Design the right side cover of a cleaning robot, as seen from its front, 3,000 a year. Coordinates in mm: x outward from the middle plane, y rearward from the body's centre, z from the floor.

- A steel rail has its outer face at x 265, with M5 threads at (y, z) −154, 232; −113, 372; −64, 495; 0, 604; 165, 268; 165, 380.
- The front cover ends on a line through −190, 170; −128, 376; −78, 500; 0, 630. The rear cover ends above z 630, rising 8 % rearward. The rear door starts at x 170. Covers are 3 thick, with their outer face near x 292 at y 0.
- The tyre reaches x 262.5 and z 200, with its axle at y 120.
- A valve lever at y 194 reaches z 212. Hands must get to it.
- Two 16 mm sensors in 20 mm sleeves, 26 apart, face outward at x 296, y −108, z 270.
- Provide 25 cm² of air openings between z 440 and 600.

Large mouldings stray by 1 mm, and nobody trims them.

Seams that need no trimming are the main problem. Along the front and rear covers, the flank has a 2 mm lip that reaches 7 mm past the seam line behind them, with 0.5 mm of play. A cover that strays by a millimetre then shows a slightly wider joint, but no hole.

I mould it in dark ABS, 3 mm thick, gated at the lower edge. Six tubes reach 14 to 30 mm inward to the rail, so the screws clamp plastic against steel without bending the skin. Their holes are 6 mm for M5, because of the scatter.

The side swells out over the wheel. The hem lies at 200 mm and is cut up to 242 around the tyre, which leaves the valve lever within reach. Sixteen slots of 40 × 4.5 mm give 28 cm² of air, in a trough 7 mm deep. The sensor pair has a flat pad facing straight out.

The part in build123d (millimetres):

```python
"""Right flank."""

import math
from functools import cache
from build123d import *

X = Vector(1, 0, 0)
Z = Vector(0, 0, 1)
SIDES = (1, -1)
FOOT = (Align.CENTER, Align.CENTER, Align.MIN)
BODY_ROWS = [(150, 290, 327, 322, 2.8, 3.0), (300, 298, 333, 332, 2.8, 2.9), (450, 299, 331, 335, 2.8, 2.7), (600, 294, 319, 330, 2.75, 2.45),
             (750, 282, 299, 318, 2.7, 2.3), (900, 263, 272, 298, 2.6, 2.3), (1050, 238, 238, 270, 2.5, 2.3), (1200, 207, 197, 234, 2.4, 2.3)]
HIP_ROWS = [(140, 293, 330, 300, 3.6, 3.4), (300, 307, 330, 310, 3.6, 3.4), (460, 306, 330, 308, 3.6, 3.1), (620, 283, 330, 295, 3.6, 2.6)]
BODY_LEAN = 0.022  # the sides draw in by so much for each mm away from y 0
WALL = 3.0
SEAM = 1.0
HEM_Z = 200  # lower edge of the covers
FLANK_EDGE = [(-190, 170), (-128, 376), (-78, 500), (0, 630)]  # y, z of the seam along the front cover
WAIST_Z, WAIST_SLOPE = FLANK_EDGE[-1][1], 0.08  # the seam along the rear cover: its z at y 0, and its rise
DOOR_HALF = 170
ARCH = [(-5, 180), (62, 242), (225, 242), (262, 180)]  # y, z of the cut-out in a flank's hem, over the wheel
TUCK, TUCK_T, TUCK_PLAY, TUCK_ROOT = 7, 2, 0.5, 3  # the flanks' lips behind the shells
COVER_HOLE = 6
PAD_BLEND = 6
SONAR_PITCH = 26
SONAR_D = 16
SIDE_SONAR = (296, -108, 270)
VENT_LOW, VENT_HIGH, VENT_W, VENT_DEPTH = (-62, 415), (22, 580), 60, 7
LOUVRE_Z, LOUVRE_PITCH, LOUVRES, LOUVRE = 452, 9, 16, (40, 4.5)
RAIL_X = 265


def spots(points, way):
    """Places at the points, each with its z along way."""
    return [Plane(Vector(p), z_dir=way).location for p in points]


def paired(points):
    """The points, and their mirror images across the middle plane."""
    return [(s * p[0], *p[1:]) for s in SIDES for p in points]


def aimed(point, yaw, pitch, upright=False):
    """Place of a sensor that looks forward along its z, turned outward by yaw and down by pitch."""
    return Pos(point) * Rot(0, 0, yaw) * Rot(90 + pitch, 0, 0) * Rot(0, 0, 90 * upright)


def oval(half, front, rear, front_full, rear_full, middle=0, lean=0, count=32):
    """Points round a plan outline; a fullness of 2 is an ellipse."""
    points = []
    for k in range(count):
        c, s = -math.cos(math.tau * k / count), -math.sin(math.tau * k / count)
        full, deep = (front_full, front) if s < 0 else (rear_full, rear)
        r = (abs(c) ** full + abs(s) ** full) ** (-1 / full)
        points.append(((half - lean * abs(deep * r * s)) * r * c, middle + deep * r * s))
    return points


SIDE_SONARS = [aimed(p, s * 90, 0) for s, p in zip(SIDES, paired([SIDE_SONAR]))]
FLANK_SCREWS = [place for s in SIDES for place in spots([(s * x, y, z) for x, y, z in (
    (279, -154, 232), (290, -113, 372), (295, -64, 495), (292, 0, 604), (290, 165, 268), (295, 165, 380))], X * s)]


def bore(places, d, depth, above=0.0):
    """Holes in the part being built, from each place down its z."""
    with Locations(*[p * Pos(0, 0, -depth) for p in places]):
        Cylinder(d / 2, depth + above, align=FOOT, mode=Mode.SUBTRACT)


def tapers(places, d, start, end, draft=1.0):
    """A drafted pin at each place: d across at start along its z, growing toward end."""
    grown = d / 2 + abs(end - start) * math.tan(math.radians(draft))
    return [p * Solid.make_cone(d / 2, grown, abs(end - start), Plane((0, 0, start), z_dir=Z * (end - start))) for p in places]


def ring(points):
    return Wire([Edge.make_spline([Vector(p) for p in points], periodic=True, parameters=list(range(len(points) + 1)))])


def rounded(long, wide, corner=None):
    """Outline of a rounded rectangle; without a corner, very nearly a slot."""
    face = Face.make_rect(long, wide)
    return face.fillet_2d(corner or wide / 2 - 0.5, face.vertices()).outer_wire()


def funnel(floor, floor_size, mouth, mouth_size, wall=0.0):
    """The room of a scoop from its floor to its mouth, grown by wall."""
    grow = lambda size, by: rounded(size[0] + 2 * by, size[1] + 2 * by, size[2] + by if len(size) > 2 else None)
    return Solid.make_loft([floor * Pos(0, 0, -wall) * grow(floor_size, 0.6 * wall), mouth * grow(mouth_size, 1.25 * wall)], True)


def mound(place, size, deep, flare, wall=0.0):
    """A flat pad at the place, with flanks that spread behind it, shrunk by wall."""
    long, wide, corner = size[0] - 1.6 * wall, size[1] - 1.6 * wall, size[2] - 0.8 * wall
    return Solid.make_loft([place * Pos(0, 0, -wall) * rounded(long, wide, corner),
                            place * Pos(0, 0, -wall - deep) * rounded(long + 2 * flare, wide + 2 * flare, corner + flare)], True)


def across(points, curve=(), reach=600):
    """A prism right through the robot along x, on an outline of (y, z): a smooth curve first, then corners."""
    curve, points = ([Vector(-reach, y, z) for y, z in row] for row in (curve, points))
    chain = [curve[-1], *points, curve[0]] if curve else [*points, points[0]]
    edges = [Edge.make_line(a, b) for a, b in zip(chain, chain[1:])] + ([Edge.make_spline(curve)] if curve else [])
    return Solid.extrude(Face(Wire(edges)), X * 2 * reach)


def block(x0, x1, y0, y1, z0, z1):
    return Solid.make_box(x1 - x0, y1 - y0, z1 - z0, Plane((x0, y0, z0)))


@cache
def skin(inset, hip=False):
    return Solid.make_loft([ring([(x, y, z) for x, y in oval(half - inset, front - inset, rear - inset, *full, lean=BODY_LEAN)])
                            for z, half, front, rear, *full in (HIP_ROWS if hip else BODY_ROWS)])


def under_waist(shift):
    return across([(y, WAIST_Z + WAIST_SLOPE * y + shift) for y in (-500, 500)] + [(500, 0), (-500, 0)])


def behind_seam(shift):
    """All that lies behind the front shell's edge, moved rearward by shift."""
    edge = [(y + shift, z) for y, z in FLANK_EDGE]
    return across([(shift, 1400), (600, 1400), (600, 0), (edge[0][0], 0)], edge)


def broadest(body):
    return body.faces().sort_by(SortBy.AREA)[-1]


def blend(body, radius):
    """Rounds the rims of the scoops, troughs and pads that lie within the skin."""
    body = body.solid()
    return body.fillet(radius, [edge for rim in broadest(body).inner_wires() for edge in rim.edges()])


def sonar_holes(places):
    bore([p * Pos(s * SONAR_PITCH / 2, 0) for p in places for s in SIDES], SONAR_D + 5, WALL + 1, 1)


@cache
def flank_body(wall):
    """The right side with its hip over the wheel, the vent's trough and the transducers' pad."""
    ramp = Plane((290 - wall, -78, HEM_Z), x_dir=(3, 158, 360), z_dir=Vector(3, 158, 360).cross(Vector(-1, -3, 0)))
    hip = skin(wall, True) & (ramp.location * block(-200, 600, -500, 500, -300, 0)) & block(200, 400, -110, 400, 0, 700)
    (y0, z0), (y1, z1) = VENT_LOW, VENT_HIGH
    long = math.dist(VENT_LOW, VENT_HIGH) + VENT_W
    along = lambda x: Plane((x, (y0 + y1) / 2, (z0 + z1) / 2), x_dir=(0, y1 - y0, z1 - z0), z_dir=X).location
    trough = funnel(along(280), (long - 22, VENT_W - 22), along(315), (long + 14, VENT_W + 14), wall).cut(skin(VENT_DEPTH + wall))
    body = skin(wall).fuse(hip).cut(trough).fuse(mound(SIDE_SONARS[0], (58, 32, 15), 22, 7, wall))
    return body if wall else blend(body, PAD_BLEND)


def within_flank(shift):
    """All that lies behind the front shell and under the rear shell, drawn in by shift."""
    return behind_seam(shift) & under_waist(-shift)


@cache
def make_right_flank():
    (y0, z0), (y1, z1) = VENT_LOW, VENT_HIGH
    screws = FLANK_SCREWS[:len(FLANK_SCREWS) // 2]
    with BuildPart() as flank:
        side = block(DOOR_HALF + SEAM / 2, 400, -400, 400, HEM_Z, 800).cut(Solid.extrude(Plane.YZ * outline(ARCH, 14), X * 500))
        add(flank_body(0) & (within_flank(SEAM / 2) & side))
        add(flank_body(WALL), mode=Mode.SUBTRACT)
        band = (skin(WALL - 1) & (within_flank(-TUCK) & side).cut(within_flank(SEAM + TUCK_ROOT))).cut(skin(WALL + TUCK_PLAY + TUCK_T))
        add(band.cut(block(100, 400, -400, 400, 180, 800).cut(within_flank(SEAM / 4), skin(WALL + TUCK_PLAY))))  # lip that tucks up behind both shells
        with BuildSketch(Plane.YZ.offset(RAIL_X)):
            heights = [LOUVRE_Z + k * LOUVRE_PITCH for k in range(LOUVRES)]
            with Locations(*[(y0 + (z - z0) * (y1 - y0) / (z1 - z0), z) for z in heights]):
                SlotOverall(*LOUVRE)
        extrude(amount=50, mode=Mode.SUBTRACT)
        for screw in screws:  # tubes that reach the side rail
            reach = screw.position.X - RAIL_X
            add(tapers([screw], 12, -reach, 0.4, 0.6))
            add(tapers([screw], COVER_HOLE, -reach - 1, 1, 0.6) + tapers([screw], 10.5, 0, 10, 5), mode=Mode.SUBTRACT)
        sonar_holes(SIDE_SONARS[:1])
    return flank.part


def outline(points, corner=0.0):
    """A flat face with rounded corners, for a sketch."""
    face = Face(Wire.make_polygon(points))
    face = face if face.normal_at().Z > 0 else Face(Wire.make_polygon(points[::-1]))
    return face.fillet_2d(corner, face.vertices()) if corner else face


result = make_right_flank()
```
